This middle section of a steering servo's case carries the motor, angle sensor and gear pin; 200,000 a year, for a 12.5 × 24.0 mm pocket. From its centre, y toward the lead, z up from the lower joint, the top cover meets it at z 11.9 (inner faces x ±3.25, y ±10.65), the bottom cover's ribs reach z 0.6 (x ±3.0, y ±10.65), and 1.2 mm screws pass at x ±4.65, y ±10.35. The motor (10 mm round, 8 mm flats facing y, 4.0 mm nose up) stands at y −5.85 and the 9 mm square sensor (its two corners toward the lead chamfered 2.6 mm to pass the screw bosses, 1.4 mm shaft, two 2 mm hooks catching at z 12.0, x ±3.9) at y 5.75, both faces at z 10.8; a pin, 1.2 mm, rises from z 10.55 at y −0.25 with a 9.66 mm gear from z 12.15, another gear thrusts down at z 13.45 round the sensor shaft, and three wires leave below, tops at z −2.0, in a notch 3.2 mm wide there with 3-degree flanks.

The motor and the sensor both hang from z 10.8, so I make a deck 1.1 mm thick there and leave the part open below. ABS, injection moulded with 0.5 degrees of draft, gives all the seats in one straight pull.

- Motor: the side walls cradle the can and stay about 0.95 mm thick. A cross wall and two ribs hold the flats with 0.05 mm of play.
- Sensor: two windows let its hooks catch on the deck's top, and two ribs centre its body.
- Pin: 1.1 mm of deck is a short grip, so a boss above and a foot below make the hole 1.55 mm deep.
- Thrust: a 3.2 mm boss, 1.5 mm high, carries the upper gear and lengthens the shaft's bore to 2.6 mm. It is cut back to clear the 9.66 mm gear by 0.1 mm.
- Joints: two lips, 0.9 mm high, locate the top cover. A tongue reaches 2.0 mm down to shut the notch over the wires.
- Screws: 0.7 mm of wall remains outside the holes.

The part in build123d (millimetres):

```python
"""Middle case. Origin: the middle of its lower rim."""

from math import radians, tan
from build123d import *

CASE_W, CASE_L, CORNER_R = 12.1, 23.5, 0.4  # at the seams
BOTTOM_H, MIDDLE_H, TOP_H, TOWER_H = 4.3, 11.9, 7.3, 4.1
WALL, DRAFT, EDGE_R = 1.1, 0.5, 0.2
SEAM_STEP = 0.05  # the middle case stands out so far at its foot
PLAY = 0.05  # between faces that locate each other
LEAD_IN, SMALL_LEAD_IN, INSIDE_R = 0.3, 0.15, 0.3
ROOF_T = 1.0
SCREW_X, SCREW_Y = 4.65, 10.35
SCREW_HOLE = 1.3
BOSS_R = 1.6
PILOT_BOSS_R = 1.4
LIP_T = 0.95
LIP_H = 0.9
RIB_T = 1.05
MOTOR_WALL_H, MOTOR_RIB_H, MOTOR_RIB_X, MOTOR_PLAY = 4.0, 7.0, 1.2, 0.05  # motor pocket
POT_RIB_H, POT_RIB_Y = 3.0, -2.6  # sensor pocket
DECK_Z = BOTTOM_H + MIDDLE_H
UNDER_DECK_Z = DECK_Z - WALL
FLAT_Z = DECK_Z + TOP_H
TOWER_Z = FLAT_Z + TOWER_H
ROOF_Z = TOWER_Z - ROOF_T
MESH_1 = (0.2, 9, 47, 0.5, 2.34, 9.66, 20, 0.02)
MESH_4 = (0.4, 7, 23, 0.25, 3.74, 9.76, 25, 0.01)
FACE_1 = 1.0
WHEEL_GAP = 0.3
END_PLAY = 0.05
RUNNING_PLAY = 0.04
OUTPUT_Y = CASE_L / 2 - 6
PIN_Y = OUTPUT_Y - MESH_4[0] * (MESH_4[1] + MESH_4[2]) / 2
MOTOR_Y = PIN_Y - MESH_1[0] * (MESH_1[1] + MESH_1[2]) / 2
PIN_D = 1.2
PIN_L = 12
PIN_TIGHT = 0.012
PIN_BOSS_D, PIN_BOSS_H, PIN_FOOT_D = 3.0, 0.2, 2.4
PIN_Z = ROOF_Z + 0.25 - PIN_L
GEAR_1_Z = DECK_Z + PIN_BOSS_H + END_PLAY
GEAR_2_Z = GEAR_1_Z + FACE_1 + WHEEL_GAP
THRUST_BOSS_D, THRUST_BOSS_GAP = 3.2, 0.1  # on the deck under gear 2, and its gap to the teeth of gear 1
MOTOR_D = 10.0
MOTOR_FLATS = 8.0
MOTOR_L = 12.0
MOTOR_BOSS_D = 4.0
POT_W = 9.0
POT_SHAFT_D = 1.4
HOOK_X = 3.9
HOOK_T = 0.5
HOOK_W = 2.0
HOOK_BARB = 0.35
BOARD_T = 0.8
BOARD_Z = UNDER_DECK_Z - MOTOR_L - BOARD_T
WIRE_D = 1.0
NOTCH_W = 3 * WIRE_D + 0.1
NOTCH_DRAFT = 3
ON_FLOOR = (Align.CENTER, Align.CENTER, Align.MIN)
CORNERS = [(sx, sy) for sx in (-1, 1) for sy in (-1, 1)]
SCREWS = [(sx * SCREW_X, sy * SCREW_Y) for sx, sy in CORNERS]


def level(z):
    return Plane.XY.offset(z)


def corner_blocks(r):
    """Four blocks that reach from the case's corners to a radius r round the screws."""
    with BuildSketch() as blocks:
        with Locations([(sx * (SCREW_X + r), sy * (SCREW_Y + r)) for sx, sy in CORNERS]):
            RectangleRounded(4 * r, 4 * r, r)
    return blocks.sketch


def room(width, length, boss_r, mouth, floor):
    """The drafted inside of a case part, from its open side to its closed one, with a screw boss in each corner."""
    with BuildPart() as inside:
        with BuildSketch(level(mouth)):
            Rectangle(width - 2 * WALL, length - 2 * WALL)
            add(corner_blocks(boss_r), mode=Mode.SUBTRACT)
        extrude(amount=floor - mouth)
        draft(inside.faces() - inside.faces().filter_by(Plane.XY), Plane((0, 0, mouth), z_dir=(0, 0, floor - mouth)), DRAFT)
        fillet(inside.edges().filter_by_position(Axis.Z, floor - 0.01, floor + 0.01), INSIDE_R)
    return inside.part


def lead_notch(bottom, inset=0.0):
    """The lead's notch in the bottom cover as seen along y, from a height up to the lower seam."""
    def half(z):
        return NOTCH_W / 2 - inset + (z - BOARD_Z + WIRE_D) * tan(radians(NOTCH_DRAFT))

    with BuildSketch() as notch:
        Polygon((-half(bottom), bottom), (half(bottom), bottom), (half(BOTTOM_H), BOTTOM_H), (-half(BOTTOM_H), BOTTOM_H), align=None)
    return notch.sketch


def motor_pocket(start, end, start_play, flat_play):
    """The room that the motor takes out of walls and screw bosses; it narrows by the draft from start to end."""
    r, depth = MOTOR_D / 2 + start_play, abs(end - start)
    with BuildPart() as pocket:
        with Locations(Plane((0, MOTOR_Y, start), x_dir=(1, 0, 0), z_dir=(0, 0, end - start))):
            Cone(r, r - depth * tan(radians(DRAFT)), depth, align=ON_FLOOR)
            Box(CASE_W, MOTOR_FLATS + 2 * flat_play, depth, align=ON_FLOOR, mode=Mode.INTERSECT)
    return pocket.part


width, length, under = CASE_W + 2 * SEAM_STEP, CASE_L + 2 * SEAM_STEP, MIDDLE_H - WALL
flat, thrust_h = MOTOR_FLATS / 2 + MOTOR_PLAY, GEAR_2_Z - END_PLAY - DECK_Z
with BuildPart() as case:
    with BuildSketch():
        RectangleRounded(width, length, CORNER_R + SEAM_STEP)
    extrude(amount=MIDDLE_H, taper=DRAFT)
    add(room(width, length, BOSS_R, 0, under), mode=Mode.SUBTRACT)
    # motor pocket: the side walls cradle the can, a cross wall and two ribs hold its flats
    add(motor_pocket(0, under, MOTOR_PLAY + under * tan(radians(DRAFT)), MOTOR_PLAY), mode=Mode.SUBTRACT)
    with BuildSketch(level(under)):
        with Locations((0, MOTOR_Y + flat)):
            Rectangle(CASE_W - WALL, WALL, align=(Align.CENTER, Align.MIN))
    extrude(amount=-MOTOR_WALL_H, taper=DRAFT)
    with BuildSketch(level(under)):
        with Locations((-MOTOR_RIB_X, MOTOR_Y - flat), (MOTOR_RIB_X, MOTOR_Y - flat)):
            Rectangle(RIB_T, 1.3, align=(Align.CENTER, Align.MAX))
    extrude(amount=-MOTOR_RIB_H, taper=DRAFT)
    # sensor pocket
    with BuildSketch(level(under)):
        with Locations([(way * (POT_W / 2 + PLAY + WALL / 2), OUTPUT_Y + POT_RIB_Y) for way in (-1, 1)]):
            Rectangle(WALL, RIB_T)
    extrude(amount=-POT_RIB_H, taper=DRAFT)
    # thrust boss: the output shaft's lower bearing; a push on the spline comes down on it through gear 2
    with BuildSketch(level(MIDDLE_H)):
        with Locations((0, OUTPUT_Y)):
            Circle(THRUST_BOSS_D / 2)
        with Locations((0, PIN_Y)):
            Circle(MESH_1[5] / 2 + THRUST_BOSS_GAP, mode=Mode.SUBTRACT)
    extrude(amount=thrust_h, dir=(0, 0, 1))
    # boss of the gear pin, on both sides of the deck; its foot stands clear of the sensor
    for start, height, d in ((MIDDLE_H, PIN_BOSS_H, PIN_BOSS_D), (under, PIN_Z - RIB_T - UNDER_DECK_Z, PIN_FOOT_D)):
        with BuildSketch(level(start)):
            with Locations((0, PIN_Y)):
                Circle(d / 2)
        extrude(amount=height, taper=DRAFT)
    with Locations((0, PIN_Y, MIDDLE_H + PIN_BOSS_H)):
        CounterSinkHole((PIN_D - PIN_TIGHT) / 2, PIN_D / 2 + SMALL_LEAD_IN, DECK_Z + PIN_BOSS_H - PIN_Z, 60)
    # the motor's seat, the bore for the sensor's shaft, windows for the sensor's hooks
    for y, d, play in ((MOTOR_Y, MOTOR_BOSS_D, PLAY), (OUTPUT_Y, POT_SHAFT_D, RUNNING_PLAY)):
        with Locations((0, y, under)):
            Cylinder((d + play) / 2, WALL + thrust_h, align=ON_FLOOR, mode=Mode.SUBTRACT)
            Cone(d / 2 + LEAD_IN, d / 2, LEAD_IN, align=ON_FLOOR, mode=Mode.SUBTRACT)
    window = HOOK_T + HOOK_BARB + 2 * PLAY
    with Locations([(way * (HOOK_X + PLAY - window / 2), OUTPUT_Y, under) for way in (-1, 1)]):
        Box(window, HOOK_W + 2 * PLAY, WALL, align=ON_FLOOR, mode=Mode.SUBTRACT)
    # lips that locate the top cover
    with BuildSketch(level(MIDDLE_H)):
        with GridLocations(0, CASE_L - 2 * (WALL + PLAY) - LIP_T, 1, 2):
            Rectangle(2 * (SCREW_X - PILOT_BOSS_R - PLAY), LIP_T)
    extrude(amount=LIP_H, taper=DRAFT)
    chamfer(case.edges().filter_by_position(Axis.Z, MIDDLE_H + LIP_H - 0.01, MIDDLE_H + LIP_H + 0.01), EDGE_R)
    # tongue that shuts the notch over the lead
    with BuildSketch(Plane.XZ.offset(-CASE_L / 2)):
        with Locations((0, -BOTTOM_H)):
            add(lead_notch(BOARD_Z, PLAY))
    extrude(amount=WALL - SEAM_STEP)
    # screw holes, drafted like the walls beside them
    with Locations(SCREWS):
        Cone(SCREW_HOLE / 2 + MIDDLE_H * tan(radians(DRAFT)), SCREW_HOLE / 2, MIDDLE_H, align=ON_FLOOR, mode=Mode.SUBTRACT)

result = case.part
```
